- Carries an upright gearmotor whose wheel pulls balls into a robot's channel, and guides the ball's side.
- Datum: the gearmotor's axis, at its mounting face. The output points up.
- Mounting face: 19.05 mm pilot, two 10-32 threads on a 50.8 circle, free to turn. The gearhead is 44.5 square; a 60 mm round motor starts 40 below the face.
- A 3 mm side plate's inner face is 23 mm from the axis, toward the channel. Its 5.1 mm holes are 38, 65 and 92 behind the axis, 21 below the datum. Its top edge is 1 below the datum, from its front end, 27 behind the axis, to 103 behind, where it turns up.
- The opposite plate is 260 mm away; a 241 mm ball runs between.
- Load at the wheel's rim, 28 mm inboard of the plate and 17 above the datum: 128 N along the channel and, at a friction of about 1, 128 N outward from the ball.
- One left and one right a year.

One surface has to lie flat over the gearmotor and another against the plate, so stock angle does both jobs. I saw 128 mm of 50.8 x 38.1 x 3 mm 6061-T6. Its inside corner must be sharp: the usual radius of about 3 mm would hold off the gearhead, 0.75 mm from the leg, and the plate's top edge, 1 mm below the shelf. Use sharp-cornered angle, or mill the radius down to 0.5 mm.

The upright leg lies inside the plate. It takes 3 mm from the channel on each side, leaving 254 for the ball. It ends 35 mm below the motor's face, 5 above the round motor body.

The motor's two screws sit at 45°. Square across the shelf, one would land in the upright leg; along it, one would break out of the end.

Three rivets hold the leg, the end ones 54 mm apart. The wheel's pull twists it by 128 N x 28 mm = 3.6 N m, and the ball's push, 65 mm ahead of the middle rivet, by 128 N x 65 mm = 8.3 N m the same way: 11.9 N m, or 220 N of tension on an end rivet. The push also tips the leg over the plate's top edge: 128 N x 18 mm / 20 mm = 115 N, shared by three, adds 38 N. The pull, 38 mm above the rivets, puts 128 N x 38 mm / 54 mm = 90 N up or down on each end rivet, besides 43 N along the channel: 100 N of shear. A 4.8 mm aluminium blind rivet takes about 1000 N either way.

Motor and rivet holes are repeated at the other end, so one drilled piece serves left and right.

The part in FreeCAD (millimetres):

```python
"""Centring shelf. Both ends are drilled alike, so that one piece serves both sides.

Drawn with y down from the shelf's top and x away from the channel: the gearmotor's face lies on y = 3, its axis at x = 26 and z = -38 or 38.
"""

import FreeCAD as App
import Part
from FreeCAD import Vector
from math import cos, radians, sin


def polar(origin, length, angle):
    """The point at a length and an angle from another."""
    return origin[0] + length * cos(radians(angle)), origin[1] + length * sin(radians(angle))


def ring_of(centre, radius, count, first=0):
    return [polar(centre, radius, first + 360 * k / count) for k in range(count)]


SIDES = (-1, 1)
INCH = 25.4
SHEET = 3
RIVET_HOLE = 5.1
CLEAR = {4: 4.5, 5: 5.5, 6: 6.6}
MOTOR_BOLTS = 50.8
PILOT_HOLE = 19.2
TOWER_IN = 130
CENTRING_X, CENTRING_Y, CENTRING_Z = 153, -302, 268  # the gearmotor's face; its wheel grips the ball just above the middle
SHELF_W, SHELF_H, SHELF_L, SHELF_X, SHELF_Y = 2 * INCH, 1.5 * INCH, 128, TOWER_IN - SHEET, -264  # the shelves are the ball's side guides too
SHELF_HOLES, SHELF_RIVET_Z = (0, 27, 54), CENTRING_Z - 21


def motor_holes(centre, turn=0):
    """The pilot and screw holes of a CIM motor face."""
    return [(PILOT_HOLE, [centre]), (CLEAR[5], ring_of(centre, MOTOR_BOLTS / 2, 2, turn))]


def angle_piece(legs, length, x_leg_holes, y_leg_holes):
    """Angle along z about 0, its heel on the axis. Holes (diameter, centres) lie at (distance from the heel, z)."""
    x_leg = Part.makeBox(legs[0], SHEET, length, Vector(0, 0, -length / 2))
    y_leg = Part.makeBox(SHEET, legs[1], length, Vector(0, 0, -length / 2))
    angle = x_leg.fuse(y_leg).removeSplitter()
    drills = []
    for holes, spot, direction in ((x_leg_holes, lambda out, z: Vector(out, SHEET, z), Vector(0, -1, 0)),
                                   (y_leg_holes, lambda out, z: Vector(SHEET, out, z), Vector(-1, 0, 0))):
        for diameter, centres in holes:
            for centre in centres:
                drills.append(Part.makeCylinder(diameter / 2, SHEET + 1, spot(*centre), direction))
    return angle.cut(drills)


motors = [hole for way in SIDES for hole in motor_holes((CENTRING_X - SHELF_X, way * (SHELF_Y - CENTRING_Y)), 45)]
rivets = sorted({(CENTRING_Z + SHEET - SHELF_RIVET_Z, way * along) for along in SHELF_HOLES for way in SIDES})

result = angle_piece((SHELF_W, SHELF_H), SHELF_L, motors, [(RIVET_HOLE, rivets)])
Part.show(result)
```
